Behind the door of an indoor distribution board, two quarter-turn pieces must hold the inner cover shut, locking clockwise and yielding only to a screwdriver; the cover is part of the class II insulation, and 120,000 pieces are needed a year. Measured backward from the cover's front face, each passes a keyhole of 4.8 mm bore with a 9.4 × 3.3 mm slot, then turns onto two sprung tongues whose rear faces lie at 5.3 mm and yield at about 8.6 N/mm, beside solid steps at 5.0 mm and end stops that reach 7.0 mm. In front, a collar 6 mm high and about 10 mm wide inside shields it from fingers, and two hooks 8.5 mm apart keep it in the cover, catching 6.15 mm ahead of that face; turning takes up to about 100 N mm, an estimate still to be tested.

This piece passes through the insulating cover, so it must insulate too, yet a steel blade will turn it repeatedly. I mould it in glass-filled nylon, which is stiffer than the plain grade.

The lugs' front faces lie 5.1 mm behind the head. They bend each tongue by 0.2, so each draws the cover tight with 8.6 × 0.2 = 1.7 N. If someone pulls the cover, the lugs land on the solid steps after 0.1 mm. They are 9 mm across and 3 thick, and overlap the end stops by 1.9.

The shank is 4.5 mm. At 100 N mm its shear stress is 16 × 100 / (π × 4.5³) = 5.6 MPa, which is low for this material.

The head, 9.5 wide and 5.7 high, stays 0.3 below the collar's rim and reaches 0.5 under each hook. A chamfer on its rear edge helps it to spread the hooks on the way in.

Screwdriver slot and lugs run the same way, so a mould parted through the axis forms both without slides.

The part in CadQuery (millimetres):

```python
"""Cover fastener."""

import cadquery as cq

WALL = 2
STEP_Y = 33.5
SEAT_Y = STEP_Y - WALL
LIP_Y = SEAT_Y - WALL
TURN_HEAD = (9.5, 5.7)
TURN_D = 4.5
LUG_L = 9
LUG_W = 3
LAND_Y, TURN_PLAY = STEP_Y + 1, 0.1

head_d, head_h = TURN_HEAD
head = cq.Workplane("ZX").circle(head_d / 2).extrude(-head_h).faces(">Y").chamfer(0.4)

grip = LAND_Y + TURN_PLAY - LIP_Y
peg = cq.Workplane("ZX").circle(TURN_D / 2).extrude(grip + LUG_W + 1).faces(">Y").chamfer(0.6)
lug = cq.Workplane("ZX", origin=(0, grip, 0)).rect(LUG_W, LUG_L).extrude(LUG_W)

# screwdriver slot
slot = cq.Workplane("ZX", origin=(0, -head_h, 0)).rect(1.4, 2 * head_d).extrude(head_h - 2.5)

fastener = head.union(peg).union(lug).cut(slot)

result = fastener
```
